- Keeps rain and wheel spray out of a vehicle's socket box, between the box's face and its screwed panel.
- Panel: 160 x 104, 8 mm corners, flat and powder-coated.
- Box opening: 124 x 68, on the same centre.
- Six M4 screws at x ±71 and 0, y ±43 from that centre. Each has a metal spacer, 8 across and 3 long, which sets the gap.
- The panel is taken off for service now and then, and the seal should stay with it.
- No load but its own squeeze. 100 a year.

With the gap fixed at 3 mm by the spacers, the free thickness decides the seal. Closed-cell foam of 4.76 mm is squeezed by 37%, enough to follow a coated sheet between the screws, while the spacers keep anyone from crushing it.

The frame follows the panel outside and the box's opening inside, so it is 18 mm wide. The six holes are 8 mm, the spacers' own size. They lie in the middle of that width and leave 5 mm of foam on either side. Water that creeps in under a screw's head and spreads between panel and box therefore still has an unbroken strip before the opening. The foam can't stop water that follows the thread itself, since the nuts in the box's face are open behind. Thread locker on each screw closes that way, and is put on afresh whenever the panel has been off.

The foam is self-adhesive and sticks to the panel, so both come off together. It is cut by laser from sheet, since 100 a year don't justify a cutting die.

CAD program (build123d, mm):

```python
"""Panel gasket."""

from build123d import *

FOAM = 4.76
SPACER_D = 8
DOOR_PITCH = (107, 88)
PANEL = (160, 104)
PANEL_WINDOW = (124, 68)
PANEL_PITCH = (71, 43)
DOOR_SCREWS, PANEL_SCREWS = [[(u * x, v * y) for u in (-1, 0, 1) for v in rows if u or v] for (x, y), rows in ((DOOR_PITCH, (-1, 0, 1)), (PANEL_PITCH, (-1, 1)))]


def hatch(size, screws, hole):
    with BuildSketch() as outline:
        RectangleRounded(*size, 8)
        with Locations(*screws):
            Circle(hole / 2, mode=Mode.SUBTRACT)
    return outline.sketch


size = PANEL
screws = PANEL_SCREWS
window = PANEL_WINDOW

with BuildPart() as gasket:
    with BuildSketch():
        add(hatch(size, screws, SPACER_D))
        RectangleRounded(*window, 3, mode=Mode.SUBTRACT)
    extrude(amount=FOAM)

result = gasket.part
```
